Two posts hang each fume-hood arm under the beam of a cutting gantry. Design the post.

- Below: the top of a 40 x 40 x 3 mm steel tube, the arm. Its long edges are rounded to 6 mm, which leaves 28 mm flat.
- Above: the underside of an 8 mm steel plate, parallel to the arm's top and 165 mm higher. Along the arm's middle it reaches from 782 to 1,046 mm behind the arm's front end; its front and rear edges lie 10° off square to the arm.
- The posts stand 795 and 980 mm behind the arm's front end.
- Arm and hood weigh 12 kg together, centred about 450 mm back.
- The front end may be pushed sideways with 300 N.
- Yearly need: 80. The air carries sparks and metal dust.

The weight is small; the sideways push decides. With the posts only 185 mm apart, and the rear one moved to 1,000 mm as explained below, 300 N at the arm's front end puts 300 x 1,000 / 185 = 1.62 kN on the front post. Taken as a cantilever from the plate, it bends with 1,620 x 165 = 267 N m.

A 40 x 40 x 3 hollow section in S235 has a modulus of 4,660 mm³, so the stress is 57 MPa. Its width equals the arm's, so its walls stand directly over the arm's side walls and don't dent the top between them.

The post is sawn square to 165 mm, the exact gap. It is welded at both ends, which also closes the tube, and then painted. It needs no holes or other work. Over the arm's rounded edges the post's side walls stand 0.8 mm clear on the inside and 6 mm on the outside; the weld must fill this groove.

At 795 mm the front post would miss part of its plate. Its front wall would stand 775 to 778 mm behind the arm's front end, but the plate only begins at 782 mm, so that wall couldn't be welded and the tube would stay open to sparks and dust. The arm's designer is therefore asked to mark both posts 20 mm farther back, at 815 and 1,000 mm. That leaves about 10 mm of plate for the weld in front of the front post, and over 20 mm behind the rear one. The post itself stays the same.

CAD program (build123d, mm):

```python
"""Hood post."""

from build123d import *

CUT = Mode.SUBTRACT
TRUCK_TOP = 555
HOOD_TOP = 382
ARM = 40
ARM_WALL = 3
POST_PLATE_T = 8


def box_section(w, h, wall):
    """A cold-formed hollow section (EN 10219), in the open sketch."""
    RectangleRounded(w, h, 2 * wall)
    RectangleRounded(w - 2 * wall, h - 2 * wall, wall, mode=CUT)


w = ARM
h = ARM
wall = ARM_WALL
length = TRUCK_TOP - POST_PLATE_T - HOOD_TOP

with BuildPart() as part:
    with BuildSketch():
        box_section(w, h, wall)
    extrude(amount=length)

result = part.part
```
